A robot's face shows two glowing eyes and a smile through a dark visor. This piece sits behind the visor and keeps the three lights apart.

Heights are from the floor, depths forward from the head's seam.

- Visor: skirt 47.6 x 34.8 mm inside; its fixing tabs end at depth 10.1 mm. Fixing points at (±7.5, 145.2) and (±12, 95).
- Eyes: 7.8 x 12.5 mm at (±12.3, 120.2). Smile: 11.4 mm wide, its top at height 115. Each has a diffuser with a 0.8 mm rim, seated at depth 24.3 mm (eyes) and 25.5 mm (smile).
- LED board: 36.8 mm wide from height 112.5 to 128.6, narrowing below that to 28.8 mm from 111.5 down to 106.3; front face at depth 18 mm, two LEDs for each light, fixed at (±11.5, 109.5).
- Main board: 46 x 31.4 mm, front face at depth 8.9 mm, fixed at (17.3, 131.3) and (-17.3, 106.8).
- No light may pass from one feature to another or show round them.
- 50,000 a year.

Since the lights need walls and both boards need a carrier, I let one moulding do both. Black ABS stops the light and takes tapping screws.

It is a shallow cup: a curved mask 1.3 mm thick, a 1.2 mm skirt that slips into the visor's, and a flange with four tabs at the back, which are screwed down together with the visor's.

Each light has its own chamber with walls of about 1.1 mm. They run back to depth 18 mm and end on the LED board's face, so no gap is left for light to cross. That makes the eye chambers 6.3 mm deep and the smile's 7.5 mm, which gives the light some distance to spread before the diffuser.

The boards sit on 4.6 mm bosses at their two depths, 9.1 mm apart, all in the line of draw. Inside corners round the chambers have a 0.7 mm radius.

The model, in build123d:

```python
"""Light baffle. The black face mask behind the visor, with a light chamber for each eye and the smile. It carries the face board and the main board."""

import math
from build123d import *

RIB = 1.2
CORE_DRAFT = 0.7
BOSS_D = 4.6
PILOT_D = 1.6
CLEAR_D = 2.2
CORNER_R = 0.7
HEAD_Z = 119
HELMET = [(0, 154), (16.3, 151), (28, 143.5), (35, 133), (38.4, 117), (37.2, 104), (31, 94), (17, 88.9), (0, 87.8)]
HELMET_FRONT = (HELMET, HEAD_Z, 30, 2.4)
VISOR = [(0, 138.8), (11.2, 137.8), (19.5, 135.6), (22.8, 133.2), (24.4, 129), (25.1, 120.5), (24.3, 110.1), (22.8, 105), (19.6, 102.4), (12, 101.6), (0, 101.4)]
MASK_SUNK = 1.9
EYE_X, EYE_Z, EYE_W, EYE_H, EYE_R = 12.3, 120.2, 7.8, 12.5, 3.7
SMILE_Z, SMILE_R, SMILE_TIP, SMILE_T = 115, 5.7, 1.2, 2.1
EYE_SEAT = 24.3
SMILE_SEAT = 25.5
LENS_RIM = 0.8
FACE_SEAT, FACE_SCREWS, TAB_W = 12.5, [(7.5, 145.2), (12, 95)], 5
BAFFLE_BACK = FACE_SEAT - 3 * RIB
FACE_BOARD_AT, FACE_BOARD_SCREW = 18, (11.5, 109.5)
MAIN_BOARD_SCREWS = [(17.3, 131.3), (-17.3, 106.8)]
TO_FRONT = Rot(90, 0, 0)  # turns +z to -y


def across(depth):
    """The sketch plane at that depth: its x and y are the piece's x and z."""
    return Plane.XZ.offset(depth)


def both(*solids):
    return [s for solid in solids for s in (solid, solid.mirror(Plane.YZ))]


def pairs(places):
    return [(side * x, z) for x, z in places for side in (1, -1)]


def post(x, z, d, near, far, draft=CORE_DRAFT):
    """A boss, peg or hole from depth near to far, d across at near; a negative draft narrows it."""
    grown = (far - near) * math.tan(math.radians(draft))
    start = Plane((x, -near, z), x_dir=(0.6, 0, 0.8), z_dir=(0, -1, 0))
    return Solid.make_cone(d / 2, d / 2 + grown, far - near, start) if draft else Solid.make_cylinder(d / 2, far - near, start)


def drafted(sketch, near, far, draft):
    """A sketch drawn out from depth near to far, widening by the draft."""
    face = across(near) * sketch.face()
    return Solid.extrude_taper(face, (0, near - far, 0), -draft) if draft else Solid.extrude(face, (0, near - far, 0))


def tablet(x, z, w, h, r, near, far, draft=CORE_DRAFT):
    with BuildSketch() as sketch:
        with Locations((x, z)):
            RectangleRounded(w, h, r)
    return drafted(sketch.sketch, near, far, draft)


def turned(*profile):
    """A body of revolution about z, from (radius, z) points that start and end on the axis."""
    with BuildPart() as body:
        with BuildSketch(Plane.XZ):
            Polygon(*profile, align=None)
        revolve(axis=Axis.Z)
    return body.solid()


def marks(half, inset):
    """Forty points with their headings round a symmetric outline, set in by inset."""
    side = Edge.make_spline([Vector(x, 0, z) for x, z in half], tangents=[(1, 0, 0), (-1, 0, 0)])
    right = [(side.position_at(k / 20), side.tangent_at(k / 20)) for k in range(21)]
    right = [(p + Vector(t.Z, 0, -t.X) * inset, t) for p, t in right]
    return right + [(Vector(-p.X, 0, p.Z), Vector(t.X, 0, -t.Z)) for p, t in right[-2:0:-1]]


def loop(points, depth, start, size=1.0, pole=0.0):
    points = points[start:] + points[:start + 1]
    places = [Vector(p.X * size, -depth, pole + (p.Z - pole) * size) for p, _ in points]
    return Wire([Edge.make_spline(places[k:k + 21], [points[k][1], points[k + 20][1]], parameters=list(range(21))) for k in (0, 20)])


def sleeve(half, near, far, inset, draft=0.0):
    """An outline drawn out from depth near to far; it is set in by inset at near, and widens by the draft."""
    end = inset - (far - near) * math.tan(math.radians(draft))
    return Solid.make_loft([loop(marks(half, inset), near, 9), loop(marks(half, end), far, 9)], ruled=True)


def dome(shape, inset=0.0):
    """Half of a rounded body: its outline at the seam, drawn in to a pole. It leaves the seam with 1.5 degrees of draft or more."""
    half, pole, depth, full = shape
    points, sections = marks(half, inset), []
    for k in range(11):
        c, s = math.cos(math.radians(8.7 * k)), math.sin(math.radians(8.7 * k))
        reach = (c ** full + s ** full) ** (-1 / full)
        sections.append(loop(points, (depth - inset) * reach * s, 0, reach * c * (1 - 0.03 * reach * s), pole))
    return Solid.make_loft(sections)


def screw_boss(x, z, near, far):
    return post(x, z, BOSS_D, near, far)


def pilot(x, z, near, length):
    """A tapping screw's hole, with its lead-in."""
    return Pos(x, -near, z) * TO_FRONT * turned((0, -0.1), (PILOT_D / 2 + 0.35, -0.1), (PILOT_D / 2, 0.35), (PILOT_D / 2 - 0.07, length), (0, length))


def outer_edges(part, deeper):
    """The rims of a piece's curved front: the edges that its foremost faces share with its walls."""
    front = [f for f in part.faces() if f.center().Y < -deeper and f.normal_at().Y < -0.6]
    return [e for f in front for e in f.edges() if sum(any(e.is_same(k) for k in g.edges()) for g in front) == 1]


def face_tabs(near):
    """Four screw tabs that reach out from the middle of the face."""
    with BuildPart() as tabs:
        with BuildSketch(across(near)):
            for x, z in pairs(FACE_SCREWS):
                with Locations((x, z + math.copysign(7.5, HEAD_Z - z))):
                    SlotCenterToCenter(15, TAB_W, rotation=90)
            with Locations(*pairs(FACE_SCREWS)):
                Circle(CLEAR_D / 2, mode=Mode.SUBTRACT)
        extrude(amount=RIB)
    return tabs.solids()


def face_room(half, near, inset, sunk):
    """The inside of a skirt that stands from depth near up to the face."""
    return sleeve(half, near - 1, 33, inset, -CORE_DRAFT) & dome(HELMET_FRONT, sunk)


def rounded_room(half, near, inset, sunk):
    """That room, with a radius where the skirt meets the face."""
    with BuildPart() as room:
        add(face_room(half, near, inset, sunk))
        fillet(outer_edges(room.part, 18), CORNER_R)
    return room.part


def eye(x, grow, near, far, draft=0.0):
    return tablet(x, EYE_Z, EYE_W + 2 * grow, EYE_H + 2 * grow, EYE_R + grow, near, far, draft)


def smile(grow, near, far):
    with BuildSketch() as sketch:
        with BuildLine():
            outer, inner = SMILE_R + grow, SMILE_R - SMILE_TIP - grow
            ThreePointArc((-outer, SMILE_Z + grow), (0, SMILE_Z - outer), (outer, SMILE_Z + grow))
            ThreePointArc((-inner, SMILE_Z + grow), (0, SMILE_Z - SMILE_R + SMILE_T + grow), (inner, SMILE_Z + grow))
            Line((-outer, SMILE_Z + grow), (-inner, SMILE_Z + grow))
            Line((outer, SMILE_Z + grow), (inner, SMILE_Z + grow))
        make_face()
    return drafted(sketch.sketch, near, far, 0)


def smile_chamber(grow, near, far, draft=0.0):
    return tablet(0, SMILE_Z - SMILE_R / 2, 2 * (SMILE_R + grow), SMILE_R + 2 * grow, 0.6 + grow, near, far, draft)


def light_chambers():
    grow = LENS_RIM + 0.2
    return [eye(EYE_X, grow, FACE_BOARD_AT - 1, EYE_SEAT, -CORE_DRAFT), eye(-EYE_X, grow, FACE_BOARD_AT - 1, EYE_SEAT, -CORE_DRAFT),
            smile_chamber(grow, FACE_BOARD_AT - 1, SMILE_SEAT, -CORE_DRAFT)]


def chamber_walls():
    """The outside of the three light chambers, which run into each other."""
    grow = LENS_RIM + 0.2 + 1.1
    with BuildPart() as walls:
        add(smile_chamber(grow, FACE_BOARD_AT, 30, CORE_DRAFT))
        add(both(eye(EYE_X, grow, FACE_BOARD_AT, 30, CORE_DRAFT)))
        fillet([edge for edge in walls.edges(Select.NEW) if edge.length > 10], 2 * CORNER_R)
        add(dome(HELMET_FRONT, MASK_SUNK + 0.6), mode=Mode.INTERSECT)
    return walls.part


with BuildPart() as cup:
    add(sleeve(VISOR, BAFFLE_BACK, 33, 1.5, -CORE_DRAFT))
    add(dome(HELMET_FRONT, MASK_SUNK), mode=Mode.INTERSECT)
    fillet(outer_edges(cup.part, 18), CORNER_R + RIB)
    add(sleeve(VISOR, BAFFLE_BACK, BAFFLE_BACK + RIB, -1.4))
    fillet([edge for edge in cup.edges(Select.NEW) if edge.center().Y < -BAFFLE_BACK - RIB / 2], CORNER_R)
    add(face_tabs(BAFFLE_BACK))
    add(rounded_room(VISOR, BAFFLE_BACK, 2.7, MASK_SUNK + 1.3), mode=Mode.SUBTRACT)
    add(chamber_walls())
    fillet(cup.edges(Select.NEW), CORNER_R)
with BuildPart() as baffle:
    add([screw_boss(x, z, FACE_BOARD_AT, 30) for x, z in pairs([FACE_BOARD_SCREW])] + [screw_boss(x, z, BAFFLE_BACK, 30) for x, z in MAIN_BOARD_SCREWS])
    add(face_room(VISOR, BAFFLE_BACK, 2.1, MASK_SUNK + 0.6), mode=Mode.INTERSECT)
    add(cup.part)
    add(light_chambers(), mode=Mode.SUBTRACT)
    add([eye(EYE_X, 0.05, EYE_SEAT - 1, 31), eye(-EYE_X, 0.05, EYE_SEAT - 1, 31), smile(0.05, SMILE_SEAT - 1, 31)], mode=Mode.SUBTRACT)
    add([pilot(x, z, FACE_BOARD_AT, 5.7) for x, z in pairs([FACE_BOARD_SCREW])] + [pilot(x, z, BAFFLE_BACK, 9) for x, z in MAIN_BOARD_SCREWS], mode=Mode.SUBTRACT)

result = baffle.part
```
